An outrigger leg slides in a steel box housing, open at the mouth. The other end needs closing against rebound and curious hands, and that is this part's task.

The housing is 250 mm wide and 400 mm high outside, with 20 mm walls and 40 mm outer corner radii. Take the middle of its end face as datum. The other leg's housing lies against one of the 400 mm sides and runs on 140 mm past this face. Inside, the leg's tail comes to within 90 mm of that face. The leg is a hollow box of 180 × 330 mm outside, open at its tail and closed at its far end; it runs out by 500 mm at 100 mm/s. It must not have to suck air in past its sliding pads, of which the mouth has one on each wall, 120 mm wide.

No load reaches this end. Eight a year.

With no load to carry, 10 mm of S355 is enough, half the housing's own wall. It is cut to the housing's outline, 250 × 400 mm with 40 mm corners, so nothing sticks out past the box, and it is welded round the edge; where the other housing lies against it, the weld runs in the corner between the plate's face and that housing's wall. It lies outside the end face and takes none of the leg's 90 mm.

The leg breathes. Running out by 500 mm, it draws in 180 × 330 × 500 mm, nearly 30 litres, in five seconds. Forty-nine 6 mm holes in the middle, about 1,390 mm² in all, can let that through at about 4.3 m/s. With half of them caked shut it is still under 9 m/s, which takes a pull of only about 1 mbar. But the pads at the mouth leave about 9,500 mm² of the 15 mm gap round the leg open, so most of the air, and dust with it, still comes in there. The housing's designer is asked for a rubber wiper on the mouth's end face, 250 × 400 mm outside, with its lip all round the leg's 180 × 330 mm. It closes that gap and leaves the breathing to the holes. It is a piece of its own, and not in the model below.

A single 70 mm hole, 3,850 mm², would let the air through at about 1.5 m/s, but a hand and rebound too, and the leg's tail comes back to within 90 mm. Holes of 6 mm stop fingers and all but the fine rebound. No hose runs through this end, so nothing needs a larger one. They lie 15 mm apart, seven by seven, and the laser cuts them with the outline.

The edges of the plate are broken by 0.5 mm, for hands; the small holes are only deburred.

The model, in build123d:

```python
"""Housing cap. The plate's middle is at z = 0; the housing's end face, the datum, is at z = 5, and the housing lies toward +z."""

import re
from functools import cache
from math import acos, degrees, pi
from build123d import *

def box(w, h, wall):
    return {"type": "box", "w": w, "h": h, "wall": wall, "r": 2 * wall}


LEAD_IN = 1
EDGE_BREAK = 0.5  # on cut edges that hands and hoses meet
CLEAR = {3: 3.4, 4: 4.5, 6: 7, 8: 9, 10: 11, 12: 14, 16: 18, 20: 22, 24: 26}
SKIN = 10
HOUSING = box(250, 400, 20)
VENTS = [(15 * i, 15 * k, 6) for i in range(-3, 4) for k in range(-3, 4)]  # too small for fingers and coarse rebound
S355 = "structural steel S355"
WHITE = "#dcdccb paint"


def outline(corners):
    """A face inside corners, anticlockwise: (x, y) is sharp, (x, y, r) goes round that point at radius r."""
    rings = [(Vector(c[0], c[1]), c[2] if len(c) > 2 else 0) for c in corners]
    sides = []
    for (a, ra), (b, rb) in zip(rings, rings[1:] + rings[:1]):
        out = (b - a).normalized().rotate(Axis.Z, -degrees(acos((ra - rb) / (b - a).length)))
        sides.append((a + out * ra, b + out * rb))
    with BuildSketch(mode=Mode.PRIVATE) as sketch:
        with BuildLine():
            for (start, end), (following, _) in zip(sides, sides[1:] + sides[:1]):
                Line(start, end)
                if (following - end).length > 0.001:
                    TangentArc(end, following, tangent=end - start)
        make_face()
    return sketch.sketch


def rect(x0, x1, y0, y1, r=0):
    return [(x0 + r, y0 + r, r), (x1 - r, y0 + r, r), (x1 - r, y1 - r, r), (x0 + r, y1 - r, r)]


def centred(width, height, r=0):
    return rect(-width / 2, width / 2, -height / 2, height / 2, r)


def plate(thickness, corners, holes=(), seats=(), windows=()):
    """A flat piece about z = 0. holes and seats are (x, y, d); seats are bored and have a lead-in on top."""
    rim, openings = outline(corners), [outline(w) for w in windows]
    with BuildPart() as part:
        with BuildSketch(Plane.XY.offset(-thickness / 2)):
            add(rim)
            for opening in openings:
                add(opening, mode=Mode.SUBTRACT)
            for x, y, d in holes:
                with Locations((x, y)):
                    Circle(d / 2, mode=Mode.SUBTRACT)
        extrude(amount=thickness)
        for x, y, d in seats:
            with Locations((x, y, thickness / 2)):
                CounterSinkHole(d / 2, d / 2 + LEAD_IN, counter_sink_angle=90)
    return part.part


def end_faces(part, axis):
    faces = part.faces().filter_by(axis).sort_by(axis)
    return [faces[0], faces[-1]]


def openings_of(faces):
    """The rims of all openings that are larger than a bolt's hole."""
    return [rim for face in faces for rim in face.inner_wires() if round(rim.length / pi) > CLEAR[24]]


def broken(blank, axis=Axis.Z, openings=True):
    """A plate with its cut edges chamfered on both faces; along x, a sawn length with both ends chamfered."""
    with BuildPart() as part:
        add(blank)
        ends = end_faces(part, axis)
        rims = [end.outer_wire() for end in ends] + openings_of(ends) * openings
        chamfer([edge for rim in rims for edge in rim.edges()], EDGE_BREAK)
    return part.part


PIECES = {}


def listed(function, entry):
    name = re.sub(r" m(?=\d)", " M", function.__name__[5:].replace("_", " ").capitalize())
    PIECES[name] = entry
    return cache(function)


def made(material=S355, finish=WHITE):
    """Lists a piece that the shop makes, under its function's name."""
    return lambda function: listed(function, {"folder": function.__name__[5:], "material": material, "finish": finish})


def cap(profile, thickness=SKIN, holes=((0, 0, 70),)):
    """Closes a section; the holes vent it, and a large one lets hoses in."""
    return plate(thickness, centred(profile["w"], profile["h"], profile["r"]), holes)


@made()
def make_housing_cap():
    return broken(cap(HOUSING, holes=VENTS))


result = make_housing_cap()
```
